Each finger of our robot hand is carried on a hardened 3 mm pin, and three of the four lean sideways on it. The pin is fixed in a fork 8.6 mm wide, and passes through a lug 7.4 mm long with a 4.5 mm reamed hole. Design the bearing that goes into the lug from each end. It must also keep the fork centred on the lug.

Tendons pull the finger down on the pin: allow 500 N across one bearing, and 50 N along the pin either way. The lug's end is round, 3.4 mm in radius about the pin, and nothing may stand out beyond it. Movement is slow, 30 degrees at most, in grease. Two a finger, four fingers: 1,600 a year.

Load comes both across and along the pin, so each bush has a flange. The fork leaves 0.6 mm at each end of the lug. A flange of 0.55 mm fills that and keeps 0.05 mm to run. It is 6.8 mm across, the lug's own width.

The body is 3 mm long, so two bushes fit in the 7.4 mm lug without meeting. It is 4.52 mm across for a light press, with a tapered nose to start it straight. The bore is 3.05 mm and runs on through the flange. That gives 3.4 mm of bearing length: 500 / (3 x 3.4) = 49 MPa, which phosphor bronze carries at this speed.

It is turned and reamed in one chucking. The flange's thrust face is finished in a second.

The model, in OpenSCAD:

```openscad
// Spread bush. Its flange takes the load along the pin, one way for each bush of a pair.
// z = 0 is the lug's end face, and the body goes in toward -z.

$fn = 96;
eps = 0.01;

// the pin, the lug's hole, and the length of the bush's body
PIN_D = 3;
BUSH_D = 4.5;
BUSH_L = 3;
PRESS = 0.02;
RUN = 0.05;
LUG_PLAY = 0.6;
THRUST_D = 6.8;

// A profile in (diameter, z), revolved about the z axis.
module turned(profile) {
    rotate_extrude()
        polygon([for (p = profile) [p[0] / 2, p[1]]]);
}

// A reamed through hole, up from z = 0, with a 45 degree lead at its mouth.
module reamed(d, depth, lead = 0.3) {
    turned([
        [0, -eps],
        [d + 2 * (lead + eps), -eps],
        [d, lead],
        [d, depth + eps],
        [0, depth + eps]
    ]);
}

THRUST_T = LUG_PLAY - RUN;
SPREAD_BUSH = [
    [0, -BUSH_L],
    [BUSH_D - 0.3, -BUSH_L],
    [BUSH_D + PRESS, 0.3 - BUSH_L],
    [BUSH_D + PRESS, 0],
    [THRUST_D, 0],
    [THRUST_D, THRUST_T],
    [0, THRUST_T]
];

difference() {
    turned(SPREAD_BUSH);
    translate([0, 0, -BUSH_L])
        reamed(PIN_D + RUN, BUSH_L + THRUST_T, lead = 0.15);
}
```
